- Hand lever that turns a cam shaft by 90° to clamp or free a pipetting head. There is one at each side of the head, so 600 a year.
- Datum: shaft axis; x points away from the head's centre, z up, lever shut. Shut, it lies across the head's front and blocks the way out. Open, it hangs down.
- Shaft: 5.9 mm, with a flat 2.5 mm above the axis, 6 mm long, at its front end.
- A floor at z 8.5 must stop the lever in both positions.
- Lever open, the head slides forward past it: side at x -9, flange edge at x 1.8, flange underside at z 5.2.
- Opening takes about 0.3 N m, closing up to about 0.5 N m. The user may need at most 20 N.
- Used with bare or gloved fingers, wiped daily with 70 % ethanol, 10 to 30 °C.

Fingers need leverage: gripped 48 mm from the shaft, 0.5 N m takes 0.5 / 0.048 = 10 N. The arm's end slopes down to 12.5 mm below the floor, so a fingertip fits above it and can pull.

Both stops are faces 8.5 mm from the axis, at right angles to each other. The back meets the floor when shut and the heel when open, which gives exactly a quarter turn without extra pins. The corner between them is cut back so that it swings clear of the floor.

That cut also lets the head out. With the lever open, the hub ends 5 mm above the axis, 0.2 mm below the passing flange, and the heel stands outside the flange's edge.

I mill the lever from aluminium 6061-T6, 6 mm thick, then tumble it for the fingers and anodise it black. At 20 N the arm sees 20 x 34 / (6 x 5² / 6) = 27 N/mm². An M3 set screw bears on the shaft's flat. The profile is the same from both faces, so one part fits either side.

The model, in CadQuery:

```python
"""Head lever. Its back meets the carriage floor when it is shut, and its heel when it is open."""

import cadquery as cq

CAM_DROP = 8.5
SHAFT_D = 6
LEVER_T = 6
HUB_R = 5
HEEL = 8

side = [(HUB_R, -3), (HUB_R, CAM_DROP - 4), (0, CAM_DROP), (-7, CAM_DROP), (-12, 5), (-39, 5), (-54, -4), (-52, -7.5), (-38, 1), (-14, 0),
        (-8.5, -HEEL), (CAM_DROP, -HEEL), (CAM_DROP, 3 - HEEL)]

lever = cq.Workplane("XZ").polyline(side).close().extrude(LEVER_T / 2, both=True)
lever = lever.edges("|Y").filter(lambda e: -45 < e.Center().x < -8).fillet(4)
lever = lever.edges("|Y").filter(lambda e: 1 < e.Center().x < 6).fillet(2)
lever = lever.edges("|Y").filter(lambda e: e.Center().x < -45).fillet(1.5)

lever = lever.cut(cq.Workplane("XZ").circle(SHAFT_D / 2).extrude(LEVER_T, both=True))
lever = lever.cut(cq.Workplane("XY").circle(3 / 2).extrude(CAM_DROP))

result = lever
```
